- Rigid four-fingered claw for a toy robot's arm. It is for looks and carries nothing.
- Datum: centre of the cuff's mouth, with z out towards the fingertips.
- The cuff closes round the hand in two halves. Its mouth is 35.3 mm across. Behind it lies a slot at least 39 mm across, centred near z = -3.4. It is 2.1 mm wide at the halves' seam and narrows to 1.7 mm furthest from it.
- A key in the slot, 2 mm wide, reaches in to a radius of 17.9 mm. The fingers stand 20° off the key.
- A child may pull the hand with 67 N for 10 s. It is also the first thing to land when the toy falls from 0.9 m.
- It should look dark and glassy, with no sharp tips.
- 200,000 a year; the same piece must fit both arms.

Smoked polycarbonate gives the glassy look and is tough enough for a part that lands first. The hand is one moulding, so no finger can pull out of a joint.

A 38 mm flange, 1.6 mm thick, sits in the cuff's slot with little play. The pull shears it round the 35 mm palm: 67 N over 176 mm² is 0.4 MPa. Four notches at 90° match the four fingers, so any of them can take the key and one piece serves both arms.

The palm is a shell with a 2 mm wall. The fingers are 7.4 mm thick with rounded ends, and a trough on their inner side, 2.9 mm wide at its foot and 3.3 mm at the tip, thins them against sink marks. They lean outward beyond the palm, so four slides in the mould form their backs.

The part in build123d (millimetres):

```python
"""Hand."""

import math
from build123d import *

CUT = Mode.SUBTRACT
WALL = 2
DRAFT = 0.75
PALM_R, PALM_L, HAND_FLANGE_R, HAND_TURN = 17.5, 15, 19, 20
PALM_SEAM = 0.6
FINGER_R, FINGER = 3.7, [(11.5, 9.5), (15.3, 15.4), (17.4, 21.5)]  # root, knuckle and tip: radius, reach
FINGER_HOLLOW = [(7, 15.2), (15, 13.5, 1.5), (17.7, 19.3, 5), (18, 31), (7, 31)]  # a trough on its inner side


def tan(degrees):
    return math.tan(math.radians(degrees))


def grown(corners, by):
    """An anticlockwise outline (x, y, corner radius) with every side moved outward."""
    out = []
    for a, b, c in zip([corners[-1], *corners], corners, [*corners[1:], corners[0]]):
        u, v = (Vector(q[1] - p[1], p[0] - q[0]).normalized() for p, q in ((a, b), (b, c)))
        move = (u + v) * (by / (1 + u.dot(v)))
        radius = [max(r + math.copysign(1, u.cross(v).Z) * by, 0.3) for r in b[2:]]
        out.append((b[0] + move.X, b[1] + move.Y, *radius))
    return out


def outline(corners, z=0, tilt=0):
    """A closed wire through corners (x, y, corner radius) at height z, on a plane that rises along y by tilt."""
    def spot(p):
        return Vector(p.X, p.Y, z + p.Y * tan(tilt))
    arcs = []
    for a, b, c in zip([corners[-1], *corners], corners, [*corners[1:], corners[0]]):
        at, u, v = Vector(b[:2]), (Vector(a[:2]) - Vector(b[:2])).normalized(), (Vector(c[:2]) - Vector(b[:2])).normalized()
        half, r = math.radians(u.get_angle(v)) / 2, sum(b[2:])
        arcs.append([spot(at + u * (r / math.tan(half))), spot(at + (u + v).normalized() * (r / math.sin(half) - r)), spot(at + v * (r / math.tan(half)))] if r else [spot(at)])
    edges = []
    for arc, after in zip(arcs, [*arcs[1:], arcs[0]]):
        if len(arc) > 1 and tilt:
            flat = Edge.make_three_point_arc(*(Vector(p.X, p.Y) for p in arc))
            edges.append(Edge.make_spline([spot(flat @ (k / 6)) for k in range(7)], parameters=list(range(7))))
        elif len(arc) > 1:
            edges.append(Edge.make_three_point_arc(*arc))
        edges.append(Edge.make_line(arc[-1], after[0]))
    return Wire(edges)


def prism(corners, z0, z1, draft=DRAFT):
    """The outline at z0, drawn to z1; it grows on the way by the draft, or shrinks if that is negative."""
    if not draft:
        return Solid.extrude(Face(outline(corners, z0)), (0, 0, z1 - z0))
    return Solid.make_loft([outline(corners, z0), outline(grown(corners, abs(z1 - z0) * tan(draft)), z1)], ruled=True)


def block(x0, x1, y0, y1, z0, z1, draft=DRAFT):
    """A rib or pocket of those sizes at z0, which grows toward z1."""
    (x0, x1), (y0, y1), g, way = sorted((x0, x1)), sorted((y0, y1)), abs(z1 - z0) * tan(draft), math.copysign(1, z1 - z0)
    plane = Plane((x0, y1 if way > 0 else y0, z0), x_dir=(1, 0, 0), z_dir=(0, -way, 0))
    return Solid.make_wedge(x1 - x0, abs(z1 - z0), y1 - y0, -g, -g, x1 - x0 + g, y1 - y0 + g, plane)


def post(d, z0, z1, at=(0, 0), draft=DRAFT):
    """A boss or hole, d across at z0, which grows toward z1."""
    plane = Plane((*at, z0), x_dir=(0.6, 0.8, 0), z_dir=(0, 0, z1 - z0))
    high = abs(z1 - z0)
    return Solid.make_cone(d / 2, d / 2 + high * tan(draft), high, plane) if draft else Solid.make_cylinder(d / 2, high, plane)


def pin(d, z0, z1, at=(0, 0)):
    return post(d, z0, z1, at, 0)


def turned(corners):
    """A profile (radius, z, corner radius) revolved about z."""
    return Solid.revolve(Face(Plane.XZ * outline(corners)), 360, Axis.Z)


HAND_FLANGE = (-4.25, -2.65)  # inside the cuff


def palm(inset):
    r, foot = PALM_R - inset, HAND_FLANGE[0] - inset
    return turned([(0, foot), (r + 0.05, foot), (r - 0.05, 2, 15), (r - 2.2, PALM_L - 2.5 - inset, 6.5 - inset), (5, PALM_L - inset, 20), (0, PALM_L - inset)])


def spot(place, x=0, y=0, z=0):
    return [round(v, 2) for v in (place * Pos(x, y, z)).position]


with BuildPart() as finger:
    with BuildLine(Plane.XZ):
        bone = ThreePointArc(*FINGER)
    with BuildSketch(Plane(bone @ 0, x_dir=bone.arc_center - bone @ 0, z_dir=bone % 0)):
        Circle(FINGER_R)
    revolve(axis=Axis(bone.arc_center, (0, -1, 0)), revolution_arc=math.degrees(bone.length / bone.radius))
    with Locations(Plane(bone @ 1, x_dir=bone @ 1 - bone.arc_center, z_dir=bone % 1)):
        add(turned([(0, -FINGER_R), (FINGER_R + 0.1, -FINGER_R, 3.4), (FINGER_R + 0.1, FINGER_R, 3.4), (0, FINGER_R)]))
with BuildPart() as hand:
    add(palm(0))
    add(Rot(0, 0, 135) * block(-30, 30, -PALM_SEAM / 2, PALM_SEAM / 2, 0, 30, 0) - palm(PALM_SEAM / 2), mode=CUT)  # the seam between the fingers
    add(pin(2 * HAND_FLANGE_R, *HAND_FLANGE))
    with PolarLocations(0, 4):
        add(finger.part)
    add(palm(WALL), mode=CUT)
    with PolarLocations(0, 4):
        add(Plane.XZ * prism(FINGER_HOLLOW, -FINGER_R, FINGER_R, 0) & block(0, 30, -1.4, 1.4, 10, 35, 1), mode=CUT)
    with PolarLocations(PALM_R + 2.2, 4, HAND_TURN):
        add(block(-2, 2, -1.2, 1.2, *HAND_FLANGE, 0), mode=CUT)  # one of them takes the cuff's key

result = hand.part
```
